On a strut's ball screw, the nut needs a firm seat for its lower end stop. The seat also passes the lock nut's clamping force, about 1.25 kN, from the screw's shoulder to the bearings.

From the face of the upper bearing, z = 0: the inner ring is 11.5 mm outside with an 8 mm bore, and the outer ring starts at 15.5 mm. A fixed bearing cap with a 16.5 mm bore surrounds the place up to z = 4.5, and its screw heads rise to z = 7 outside a 22.5 mm circle. The screw is 8 mm in diameter here and steps up to 10 mm above your piece. A rubber buffer, 10.2 × 15 × 2 mm, is glued on top, and the 21 mm nut strikes it with about 1.3 kN. The nut must not touch the cap. Yearly need: 720.

The ring turns with the screw, so it may touch the bearing's inner ring but nothing that stands still. Its lower half is 11.5 mm in diameter, like the inner ring. The upper half widens to 15 mm to carry the whole buffer, and still runs 0.75 mm clear of the cap.

A length of 5 mm lifts the buffer's seat 0.5 mm above the cap. The nut then meets the buffer 2.5 mm above the cap, and passes inside the circle of screw heads. The bore is 8.1 mm, so the ring slides on and the 10 mm shoulder sits on its top face.

It is a plain turned piece in 303 stainless. The end stop's 1.3 kN and the clamping force together put at most 2.55 kN on the inner ring, over about 34 mm² between the chamfers. That is 75 MPa, so it needs no hardening.

The model, in CadQuery:

```python
"""Lower stop ring."""

import cadquery as cq

SEAM = 0.3  # chamfer on both sides of a strut's seams
BEARING_BORE = 8
BEARING_INNER_D = 11.5
STOP_D = 15
LOWER_STOP_L = 5

ring = (
    cq.Workplane("XY")
    .circle(BEARING_INNER_D / 2)
    .extrude(LOWER_STOP_L / 2)
    .faces(">Z")
    .workplane()
    .circle(STOP_D / 2)
    .extrude(LOWER_STOP_L / 2)
    .faces(">Z")
    .edges()
    .chamfer(SEAM)
    .faces(">Z")
    .workplane()
    .hole(BEARING_BORE + 0.1)
    .faces("<Z")
    .edges()
    .chamfer(SEAM)
)

result = ring
```
